A latch on a lift's side support grips a round brace with two tilting plates. They sit in a U-shaped frame, and this part closes the frame's open side. Heights are from the swivel axis, which passes through this part.

- The frame's two arms are 40 mm wide. Their outer faces are 32 mm above the axis and 94 mm below it.
- The tilting plates are 44 mm wide and 8 mm thick. They pass through this part, and are pinched from outside.
- Pinched, they must stop square to the brace, 22 mm apart and centred 51 mm below the axis. Released, each moves about 4 mm outward here.
- A 12 mm shoulder screw on the axis loads this part with up to 4 kN along the brace, 6 kN in the proof test.
- Weather and dust; 3,000 a year.

The part is a flat wall with two windows, and the metal between the windows does the precise work. That web is 22 mm high, so the pinched plates land on its edges and stand square to the brace. Laser cutting holds this size without a separate stop.

Each window is 45.5 x 20 mm. The plates slide in from the front with 1.5 mm of side play, and have more than the 4 mm they need to tilt. The wall is 62 mm wide there, which leaves 8.25 mm beside each window. In 12 mm S355 the two side strips measure 198 mm², so even the whole 6 kN would pull them at only about 30 MPa.

Bending is worse, and sets the thickness. The gripping plates push on the frame's back wall, and the arms must bend to bring the screw's load across. Were this part and the frame both 6 mm thick, their middles would lie 72 mm apart, and 4 kN would make 288 Nm, shared by the frame's four corners. Some 50 Nm of it would reach the strips beside the lower window, whose section modulus would be 99 mm³: about 500 MPa, where S355 yields at 355 MPa. So this part is 12 mm thick, which gives the strips 396 mm³.

The frame's designer is asked for 10 mm steel. Its back wall grows outward and its arms inward, so that their outer faces stay 32 mm above the axis and 94 mm below it, and the brace keeps its length. The bends have an inside radius of 12 mm at most, to clear the screw head on the back wall. Plain S355 of this thickness may crack when bent so tightly, so the frame's steel is S355MC, which is made for cold forming. The middles then lie 77 mm apart, and 6 kN makes 462 Nm. At most some 100 Nm reaches the strips, at the lower window's bottom edge: about 250 MPa, or 280 MPa with the pull.

This part grows outward, so the designer of the screws' supports is asked to move the one here out by 6 mm, and the one behind the back wall by 4 mm. The screw here needs a 25 mm shoulder, with a 3 mm washer on it outside the support, and the one at the back a 20 mm shoulder.

Above the axis the outline narrows to 46 mm, still 3 mm wider than the frame's arm on each side, as a ledge for the weld. The screw hole is 12.3 mm. The part is welded to the frame through the full thickness of the arms, whose ends are bevelled for it, since each corner carries some 115 Nm at 6 kN. It is then zinc plated with the frame.

The part in FreeCAD (millimetres):

```python
"""Latch face, lying flat: y is the height from the swivel axis, z the thickness."""

import FreeCAD as App
import Part
from FreeCAD import Vector

PLATE_T = 12  # the strips beside the windows carry bending
LATCH_W = 40
LATCH_TOP = 32
LATCH_LOW = -94
LATCH_FACE_W = 62
LATCH_SCREW = (12, 25)
JAW_T = 8
JAW_W = 44
JAW_Z = -51
JAW_GAP = 22
JAW_PLAY = (1.5, 12)


def round_corners(part, radius):
    """The flat part with its upright edges rounded."""
    upright = [e for e in part.Edges if e.BoundBox.ZLength > part.BoundBox.ZLength / 2]
    return part.makeFillet(radius, upright)


def plate(outline, t, radius, holes=()):
    """A flat plate with round corners, and holes given as (place, diameter)."""
    wire = Part.makePolygon([Vector(x, y, 0) for x, y in outline + outline[:1]])
    part = round_corners(Part.Face(wire).extrude(Vector(0, 0, t)), radius)
    for (x, y), d in holes:
        part = part.cut(Part.makeCylinder(d / 2, t, Vector(x, y, 0)))
    return part


def jaw_slots(width, play, t):
    """The openings for both latch plates, with play outward, or inward if negative."""
    w = width + 1.5
    h = JAW_T + abs(play)
    pitch = JAW_GAP + JAW_T + play
    slots = []
    for y in (JAW_Z - pitch / 2, JAW_Z + pitch / 2):
        slot = Part.makeBox(w, h, t, Vector(-w / 2, y - h / 2, 0))
        slots.append(round_corners(slot, 0.5))
    return Part.makeCompound(slots)


half = [(LATCH_FACE_W / 2, LATCH_LOW), (LATCH_FACE_W / 2, 0), (LATCH_W / 2 + 3, LATCH_TOP)]
outline = half + [(-x, y) for x, y in reversed(half)]

result = plate(outline, PLATE_T, 3, [((0, 0), LATCH_SCREW[0] + 0.3)]).cut(
    jaw_slots(JAW_W, JAW_PLAY[1], PLATE_T)
)
Part.show(result)
```
